Requirements for the target of a home sensor on a moving head:

- It stands on the rear face of a 6 mm plate, at a 3.4 mm hole. An M3 button screw, 10 mm long, comes through from the front.
- The inductive sensor's face is parallel to the plate, 18.6 mm behind that rear face. The gap to the target should be about 1 mm.
- At the left end of travel the sensor's face, 8 mm high and level with the hole, reaches from 19 mm left to 4 mm right of the hole's axis.
- The sensor's screw is 13 mm left of the axis. Its head is 5.7 mm across and stands 1.65 mm proud of the sensor's face, so the target must not reach it.

The head moves at 600 mm/s and carries the target with it. Indoor use; 300 a year.

The target should be steel, which gives the sensor its full range, and must bridge almost the whole distance from plate to sensor. A round pillar does this in one turned piece and needs no alignment when it is screwed on. Free-cutting steel 11SMnPb30 suits the lathe, and 5 µm of zinc protects it.

Its length is 17.5 mm, which leaves 1.1 mm to the sensor. The diameter is 12 mm, and 11 mm at the face: 1.5 mm more than the sensor's height on either side. At the end of travel it covers 9.5 mm of the sensor's length and stays 4 mm clear of the screw head, which would otherwise catch it.

The M3 thread is 6 mm deep, since the screw enters by 4 mm after the plate. Both ends have a 0.5 mm chamfer.

The model, in FreeCAD:

```python
"""X flag."""

import FreeCAD as App
import Part
from FreeCAD import Vector

PITCH = {2: 0.4, 2.5: 0.45, 3: 0.5, 4: 0.7, 5: 0.8, 10: 1, 12: 1, 16: 1, 20: 1.5, 22: 1.5, 25: 1.5, 30: 1.5, 36: 1.5}
SENSOR_H = 7.4
SENSOR_GAP = 1.1
BEAM_W = 40
X_SENSOR = (75, -BEAM_W / 2, -7.5)
PLATE_Y = -46
X_FLAG_L = X_SENSOR[1] - SENSOR_H - SENSOR_GAP - PLATE_Y


def tapped(m, depth):
    """Threads; the tap drill of a blind one goes three pitches further."""
    core, end = m - PITCH[m], depth + 3 * PITCH[m]
    thread = Part.makeCylinder(m / 2, depth)
    drill = Part.makeCylinder(core / 2, end)
    tip = Part.makeCone(core / 2, 0, 0.3 * core, Vector(0, 0, end))
    return thread.multiFuse([drill, tip])


p = Part.makeCylinder(12 / 2, X_FLAG_L)
p = p.makeChamfer(0.5, [e for e in p.Edges if isinstance(e.Curve, Part.Circle)])
p = p.cut(tapped(3, 6))

result = p.removeSplitter()
Part.show(result)
```
